At each corner of a drone's body an arm tube leaves between two plates. A cover is needed there to keep grass and grit out. Datum: the body's centre at half height, x toward the nose.

- Plates: inner faces at z = ±20 mm. Their edge runs through (98, -89), (115, -98) and (190, -55) mm.
- Neighbours: a side wall ends at x = 93.85 mm, and an end cover starts at x = 190.3 mm.
- Spacers: 6 mm round, at (106, -85) and (128, -82) mm. The cover is lowered over them and has no other hold.
- Arm: 25 mm tube at z = 0. It crosses the plates' edge at (175, -63) mm, heading outward at 56° to x. It is pushed in through the fitted cover.
- No load but handling.
- 40 a year.

The cover has to follow the plates' edge and also close round a slanting tube. I make it as a 2 mm wall that flares into a hollow sleeve. Supports inside such a sleeve would have to be picked out through its ends and would leave the bore rough, so it is sintered from PA12 powder, which needs none.

The sleeve stands 29 mm out from the wall. It narrows from about 70 by 39 mm at the root to 29 by 30 mm at its mouth, which leaves some 2 mm round the bore. The bore is 25.6 mm, so the arm slides through with 0.3 mm all round and the shell carries none of its load. The tube leans 4° from square to the wall, and the mouth is shifted by 2 mm to stay centred on it.

Two eyes with 6.6 mm bores drop over the spacers. Two points fix the part in plan and the plates hold it in height, with 0.3 mm of play, so it needs no screws.

The model, in CadQuery:

```python
"""Corner shell B."""

import math
import cadquery as cq

GAP = 0.3  # play of printed pieces
BODY_GAP = 40  # between the plates
WAIST_X, WAIST_Y = 98, 89
SHOULDER_X, SHOULDER_Y = 115, 98
END_X, END_Y = 190, 55
SEAM_X = 94
WALL, WALL_H = 2, BODY_GAP - GAP
EYE_BORE = 6.6
EYE_D = 9.8
CORNER_SPACERS = [(106, 85), (128, 82)]
SLEEVE_ROWS = [(-1, -54, 16.4, 19.6, 5), (3, -38, 16.2, 18.6, 3.4), (9, -25, 16, 17.2, 2.6), (18, -16.6, 16.2, 15.6, 2.1), (29, -12.6, 16.8, 14.8, 2)]  # out, left, right, half height, fullness
MOTOR_X = 421
MOTOR_Y = 428
ARM_ANGLE = 56
ARM_D = 25
ARM_ROOT = -440  # where the arm meets the body's side


def body_outline():
    quarter = [(END_X, END_Y), (SHOULDER_X, SHOULDER_Y), (WAIST_X, WAIST_Y)]
    half = quarter + [(-x, y) for x, y in reversed(quarter)]
    return half + [(-x, -y) for x, y in half]


def oval(plane, left, right, high, fullness):
    """A closed curve between an ellipse (fullness 2) and a rectangle."""
    power = lambda v: math.copysign(abs(v) ** (2 / fullness), v)
    turns = [2 * math.pi * (k + 0.5) / 24 for k in range(24)]
    points = [((left + right) / 2 + (right - left) / 2 * power(math.cos(t)), high * power(math.sin(t))) for t in turns]
    return cq.Workplane(plane).spline(points, periodic=True, parameters=list(range(25)), makeWire=True).val()


def make_corner_shell_a():
    """The far right corner: a wall that flares into a sleeve round the arm."""
    along = cq.Vector(math.cos(math.radians(ARM_ANGLE)), math.sin(math.radians(ARM_ANGLE)), 0)
    root = cq.Vector(MOTOR_X, MOTOR_Y, 0) + along * ARM_ROOT
    edge = cq.Vector(END_X - SHOULDER_X, END_Y - SHOULDER_Y, 0).normalized()
    normal = cq.Vector(-edge.y, edge.x, 0)

    def plane(out):
        return cq.Plane(origin=root + normal * out, xDir=edge, normal=normal * -1)

    wall = (
        cq.Workplane("XY")
        .polyline(body_outline())
        .close()
        .extrude(WALL_H / 2, both=True)
        .edges("|Z and (not(<X or >X))")
        .fillet(4)
        .faces("|Z")
        .shell(-WALL)
    )
    corner = cq.Workplane("XY", origin=(SEAM_X + GAP / 2, END_Y - 4, 0)).box(
        END_X - SEAM_X - GAP, END_Y, WALL_H, centered=(False, False, True)
    )
    eyes = cq.Workplane("XY").pushPoints(CORNER_SPACERS).circle(EYE_D / 2).extrude(WALL_H / 2, both=True)
    ribs = (
        cq.Workplane("XY")
        .pushPoints([(x, y + 7 / 2) for x, y in CORNER_SPACERS])
        .rect(3, 7)
        .extrude(WALL_H / 2, both=True)
    )
    bores = cq.Workplane("XY").pushPoints(CORNER_SPACERS).circle(EYE_BORE / 2).extrude(WALL_H / 2, both=True)

    sleeve = cq.Solid.makeLoft([oval(plane(row[0]), *row[1:]) for row in SLEEVE_ROWS])
    hollow = cq.Solid.makeLoft(
        [
            oval(plane(row[0] - back), row[1] + inset, 0, row[3] - 5, 2.4)
            for row, back, inset in zip(SLEEVE_ROWS, (2, 0, 0), (18, 10, 6))
        ]
    )
    arm = cq.Workplane(cq.Plane(origin=root, xDir=(0, 0, 1), normal=along)).circle(ARM_D / 2 + GAP).extrude(40, both=True)

    return wall.intersect(corner).union(eyes).union(ribs).cut(bores).union(sleeve).cut(hollow).cut(arm)


part = make_corner_shell_a()

result = part.mirror("XZ", (0, 0, 0))
```
